We need the floor plate of a six-legged motion platform, 50 a year, for indoor use; it ties six mild-steel leg pedestals together, takes up to 1,970 N from each leg and should be light enough to help a small hoist. With x and y from the plate's middle, the pedestal feet are 50 × 54 mm ovals centred at x ±52, y 306, each needing 5 mm for a weld bead and placed by two 4 mm dowels, 8 mm long, at 15 mm either side in x; this pattern repeats at 120° and 240°. M8 floor anchors stand at 213 mm radius (−90°, 30°, 150°) and at 312 mm (90°, 210°, 330°), earth studs with 10 mm feet go at x ±72, y 349, an M3 lead clip goes at (−46, 341), and everything must stay inside a 900 mm circle.

The pedestals are welded on, so the plate is weldable S235, laser cut from 7.94 mm stock and painted once they are in place.

The outline is a triangle with its corners cut off. Its long edges lie 246 mm from the middle, about 17 mm outside the weld beads. The short edges lie at 360 mm, 6 mm beyond the earth studs' feet. Corners are rounded to 20 mm.

Nothing mounts in the middle, so a 230 mm opening takes out π/4 × 0.23² × 0.00794 × 7,850 = 2.6 kg.

The anchor holes are 9 mm for M8. The twelve dowel holes are reamed in a jig to grip their pins. They are blind, 4.5 mm deep, and the drill point leaves about 1.8 mm of steel, so the floor face stays unbroken. The clip's M3 hole is blind too.

The part in build123d (millimetres):

```python
"""Base plate."""

import math
from build123d import *

PRESS = 0.02  # comes off a hole that grips a bought dowel (m6)
DRILL_POINT = 118
PITCH = {3: 0.5, 4: 0.7, 5: 0.8, 6: 1.0, 8: 1.25}  # ISO coarse
DOWEL_D = 4
DOWEL_HOLE = 4.5
DOWEL_DRILL, DOWEL_DRILLED = 3.9, 5
PLATE_T = 7.94  # 5/16 inch stock
BASE_LONG_EDGE, BASE_SHORT_EDGE = 246, 360  # from the middle
BASE_CORNER_R, BASE_OPENING = 20, 230
ANCHOR_D, ANCHOR_INNER_R, ANCHOR_OUTER_R = 9, 213, 312  # for M8 anchors
BASE_EARTH, TOP_EARTH = (-72, 349), (-95, 165)  # on this plate, behind a pedestal; under the platform's top plate
EARTH_CLIP_FROM_STUD = 26
CLIP_REACH = 8
CLIP_TAP = 5
CLIP_DRILLED = 5.8
PAIR_ANGLES = (0, 120, 240)
LOWER_OUT, LOWER_APART, LOWER_HEIGHT = 285, 104, 60
UPPER_OUT, UPPER_APART = 182, 97
BOSS_LEAN = 22
BOSS_CLOCK = 38
BOSS_DOWELS = 30
SEAT_LEAN = 15
SEAT_L = 30
SEAT_DOWELS = 46
SEAT_AT = 27
YOKE_H = 26  # from the mounting face of a leg's joint to the joint's middle
HOUSING_H = 35
COVER_T = 8
BARREL_L = 270
REAR_CAP_T = 12
FRONT_CAP_T = 8
THIN_NUT_T = 6
ROD_SHOWN = 32
ROD_FLANGE_T = 10
Z_COVER = YOKE_H
Z_HOUSING = Z_COVER + COVER_T
Z_DECK = Z_HOUSING + HOUSING_H
Z_BARREL = Z_DECK + REAR_CAP_T
Z_FRONT_CAP = Z_BARREL + BARREL_L
Z_ROD_TOP = Z_FRONT_CAP + FRONT_CAP_T + ROD_SHOWN
Z_ROD_FLANGE = Z_ROD_TOP + THIN_NUT_T
LEG_L = Z_ROD_FLANGE + ROD_FLANGE_T + YOKE_H
BOSS_L = (LOWER_HEIGHT - PLATE_T) / math.cos(math.radians(BOSS_LEAN)) - YOKE_H


def circle_of(radius, count, first=0):
    turns = [math.radians(first + 360 * k / count) for k in range(count)]
    return [(radius * math.cos(t), radius * math.sin(t)) for t in turns]


ANCHORS = circle_of(ANCHOR_INNER_R, 3, -90) + circle_of(ANCHOR_OUTER_R, 3, 90)
BOSS_FOOT = Plane.XY.offset(-BOSS_L).location * Rot(-BOSS_LEAN, 0, 0)  # lies on the base
SEAT_HEAD = Plane.XY.offset(SEAT_L).location * Rot(0, -SEAT_LEAN, 0)  # lies under the top plate


def contour(corners):
    """A turned outline with its chamfers cut. Corners are (diameter, z), (diameter, z, chamfer) or (diameter, z, "R", radius)."""
    points = []
    for k, (d, z, *size) in enumerate(corners):
        if len(size) != 1:
            points.append((d, z, *size))
            continue
        for other in (corners[k - 1], corners[(k + 1) % len(corners)]):
            run = math.hypot((other[0] - d) / 2, other[1] - z)
            points.append((d + (other[0] - d) * size[0] / run, z + (other[1] - z) * size[0] / run))
    return points


def half_section(corners):
    with BuildSketch(Plane.XZ) as section:
        Polygon(*[(d / 2, z) for d, z, *_ in contour(corners)], align=None)
        for d, z, _, radius in [corner for corner in corners if len(corner) == 4]:
            fillet(section.vertices().sort_by_distance((d / 2, z, 0))[0], radius)
    return section.sketch


def blind_hole(d, depth, core, drilled):
    """A tapped or reamed hole that goes down from z = 0, with the drill's deeper hole and point."""
    point = core / 2 / math.tan(math.radians(DRILL_POINT / 2))
    with BuildPart() as hole:
        step = [(d, -depth), (core, -depth)] if d > core else []
        revolve(half_section([(0, 0), (d, 0), *step, (core, -drilled), (0, -drilled - point)]), Axis.Z)
    return hole.part


def tapped_hole(d, depth, drilled):
    return blind_hole(d, depth, d - PITCH[d], drilled)


def dowel_hole(d=DOWEL_D - PRESS):
    return blind_hole(d, DOWEL_HOLE, DOWEL_DRILL, DOWEL_DRILLED)


class Leg:
    """The frames of one leg, retracted. Pairs stand at PAIR_ANGLES; side is 1 or -1."""

    def __init__(self, number, pair, side):
        self.number, self.side = number, side
        below, above = Rot(0, 0, pair), Rot(0, 0, pair - 60 * side)
        self.lower = (below * Pos(side * LOWER_APART / 2, LOWER_OUT, LOWER_HEIGHT)).position
        plan = (above * Pos(-side * UPPER_APART / 2, UPPER_OUT, LOWER_HEIGHT)).position
        self.upper = plan + Vector(0, 0, math.sqrt(LEG_L**2 - (plan - self.lower).length ** 2))
        self.along = (self.upper - self.lower).normalized()
        self.boss = Pos(self.lower) * below * Rot(BOSS_LEAN, 0, 0) * Pos(0, 0, -YOKE_H)
        self.boss_yoke = self.boss * Rot(0, 0, BOSS_CLOCK + 90 * (side < 0))
        self.seat = Pos(self.upper) * above * Rot(0, 0, 180 * (side < 0)) * Rot(0, SEAT_LEAN, 0) * Pos(0, 0, SEAT_AT)
        self.swivel = Plane(self.seat).z_dir
        self.boss_pin = Plane(self.boss_yoke).x_dir
        self.foot_pin = self.along.cross(self.boss_pin).normalized()
        self.rod_pin = Vector(0, 0, 1).cross(self.along).normalized()
        self.stem_pin = self.rod_pin.cross(self.swivel).normalized()
        self.frame = Plane(self.lower, self.foot_pin.cross(self.along), self.along).location
        self.foot_yoke = Plane(self.lower + self.along * YOKE_H, self.foot_pin, -self.along).location
        self.rod_yoke = Plane(self.upper - self.along * YOKE_H, self.rod_pin, self.along).location
        self.stem_yoke = Plane(self.upper + self.swivel * YOKE_H, self.stem_pin, -self.swivel).location
        self.crosses = [
            Plane(self.lower, self.boss_pin, self.boss_pin.cross(self.foot_pin)).location,
            Plane(self.upper, self.stem_pin, self.stem_pin.cross(self.rod_pin)).location,
        ]
        self.flange_yokes = [self.boss_yoke, self.foot_yoke, self.rod_yoke]
        self.boss_dowels = [self.boss * BOSS_FOOT * Pos(x, y) for x, y in circle_of(BOSS_DOWELS / 2, 2)]
        self.seat_dowels = [self.seat * SEAT_HEAD * Pos(x, y) for x, y in circle_of(SEAT_DOWELS / 2, 2, 90)]

    def at(self, z, x=0, y=0):
        return self.frame * Pos(x, y, z)


LEGS = [Leg(2 * k + n + 1, pair, side) for k, pair in enumerate(PAIR_ANGLES) for n, side in enumerate((1, -1))]
BASE_DOWELS = [(place.position.X, place.position.Y) for leg in LEGS for place in leg.boss_dowels]
Z_TOP_PLATE = LEGS[0].seat_dowels[0].position.Z
EARTHS = [Pos(*BASE_EARTH, PLATE_T) * Rot(0, 0, -90), Pos(*TOP_EARTH, Z_TOP_PLATE) * Rot(0, 180, 0)]  # the lead leaves each stud along the stud's own y, which is x on this plate
PLATE_CLIPS = [stud * Pos(0, EARTH_CLIP_FROM_STUD) * Rot(0, 0, turn) * Pos(-CLIP_REACH, 0) for stud, turn in zip(EARTHS, (180, 0))]
BASE_CLIP, TOP_CLIP = ((clip.position.X, clip.position.Y) for clip in PLATE_CLIPS)


def base_outline():
    with BuildSketch() as outline:
        RegularPolygon(BASE_LONG_EDGE, 3, major_radius=False, rotation=90)
        RegularPolygon(BASE_SHORT_EDGE, 3, major_radius=False, rotation=-90, mode=Mode.INTERSECT)
        fillet(outline.vertices(), BASE_CORNER_R)
    return outline.sketch


with BuildPart() as plate:
    extrude(base_outline(), PLATE_T)
    Hole(BASE_OPENING / 2)
    with Locations(*ANCHORS):
        Hole(ANCHOR_D / 2)
    with Locations(*[(x, y, PLATE_T) for x, y in BASE_DOWELS]):
        add(dowel_hole(), mode=Mode.SUBTRACT)
    with Locations((*BASE_CLIP, PLATE_T)):
        add(tapped_hole(3, CLIP_TAP, CLIP_DRILLED), mode=Mode.SUBTRACT)

result = plate.part
```
